In a screw terminal, this part lifts the wire against a fixed copper bar. Datum: screw axis at the bar's upper face; y runs back, z up.

- The bar's blade is 3.2 mm wide and 1.5 mm thick, and runs back from y = −2.7. Its soldered tail lies below, from z = −7.9 down and from y = −2 back.
- An M3 × 0.5 screw stands on the bar and turns in this part, at 0.5 N·m. That gives about 830 N.
- Wires up to 4 mm² enter from the front between z = −5.65 and −1.65. Travel is 4 mm.
- With the terminal closed, no wire may slip in underneath.
- The plastic housing guides it in a hollow 5.7 wide × 5.8 mm long, with its roof at z = 6.8. Below the entry, a slot 2.9 mm wide reaches forward to y = −4.6.
- The thread must not shake loose.
- 140,000 a year.

At 140,000 a year a folded strip costs far less than a milled block. DC01, 1 mm thick, folds into a frame 5.5 mm square in plan with a 3.5 mm wide opening, which passes the 3.2 mm blade.

One layer of roof would hold only two turns of thread. Both strip ends therefore lap over the screw, and the M3 thread runs through the two for four turns. The 0.3 mm gap between them lets the ends spring and grip the screw.

A tongue 2.4 mm wide is bent down from the floor's front edge. When the cage is up, it stands across the entry, so a wire cannot pass below the floor.

The walls are as thin as the floor and cannot hold its ends stiffly, so these count as hinged. A solid wire in the middle then bends the floor to about 830 × 3.5 / 4 / (5.5 × 1² / 6) = 790 MPa. Soft DC01 would yield, so the folded and tapped cage is case-hardened, then zinc plated and baked at once, lest hydrogen crack it. Floor and lapped roof still need a torque test.

CAD program (OpenSCAD, mm):

```openscad
// Terminal cage, drawn open. z = 0 lies 0.2 below the bar's upper face.

$fn = 96;
eps = 0.01;

BAR_T = 1.5;
BAR_TOP = 0.2;
CAGE_W = 5.5;
CAGE_L = 5.5;
CAGE_T = 1;
CAGE_R = 0.5;
LAP_GAP = 0.3;
OPENING = 4;  // takes 4 mm2
CORNER_GAP = 0.15;  // the blade stops in the cage's bends
CAGE_FLOOR = BAR_TOP - BAR_T - OPENING - CORNER_GAP;
CAGE_ROOF = BAR_TOP + CORNER_GAP;
CAGE_TOP = CAGE_ROOF + 2 * CAGE_T + LAP_GAP;
GUARD_W = 2.4;
GUARD_L = 4.4;
GUARD_Y = -3.8;
SCREW_D = 3;

function unit(v) = v / norm(v);
function left(v) = [-v[1], v[0]];

// One side of a strip with square bends: side is 1 for its left, -1 for its right.
function strip_side(points, thickness, radius, side) =
    let (last = len(points) - 1, middle = radius + thickness / 2)
    [
        points[0] + side * thickness / 2 * left(unit(points[1] - points[0])),
        for (i = [1 : last - 1])
            let (
                u = unit(points[i] - points[i - 1]),
                v = unit(points[i + 1] - points[i]),
                turn = u[0] * v[1] - u[1] * v[0],
                centre = points[i] + middle * (v - u),
                r = middle - side * turn * thickness / 2
            )
            for (a = [0 : 360 / $fn : 90])
                centre + r * (sin(a) * u - cos(a) * v),
        points[last] + side * thickness / 2 * left(unit(points[last] - points[last - 1]))
    ];

// Section of a bent strip, from the corners of its middle line.
module bent(points, thickness, radius) {
    a = strip_side(points, thickness, radius, 1);
    b = strip_side(points, thickness, radius, -1);
    polygon(concat(a, [for (i = [len(b) - 1 : -1 : 0]) b[i]]));
}

function cage_line() =
    let (
        side = (CAGE_W - CAGE_T) / 2,
        floor_z = CAGE_FLOOR - CAGE_T / 2,
        lower = CAGE_ROOF + CAGE_T / 2,
        upper = CAGE_TOP - CAGE_T / 2
    )
    [
        [CAGE_W / 2 - CAGE_T - 0.05, lower],
        [-side, lower],
        [-side, floor_z],
        [side, floor_z],
        [side, upper],
        [-CAGE_W / 2, upper]
    ];

function guard_line() =
    let (floor_z = CAGE_FLOOR - CAGE_T / 2)
    [[0, floor_z], [GUARD_Y, floor_z], [GUARD_Y, floor_z - GUARD_L]];

// folded strip; the thread runs through both lapped ends, which spring and lock the screw
module cage() {
    difference() {
        union() {
            rotate([90, 0, 0])
                linear_extrude(CAGE_L, center = true)
                    bent(cage_line(), CAGE_T, CAGE_R);
            // the guard shuts the entry under the raised cage
            rotate([90, 0, 90])
                linear_extrude(GUARD_W, center = true)
                    bent(guard_line(), CAGE_T, CAGE_R);
        }
        cylinder(d = SCREW_D, h = CAGE_TOP + eps);  // M3
    }
}

cage();
```
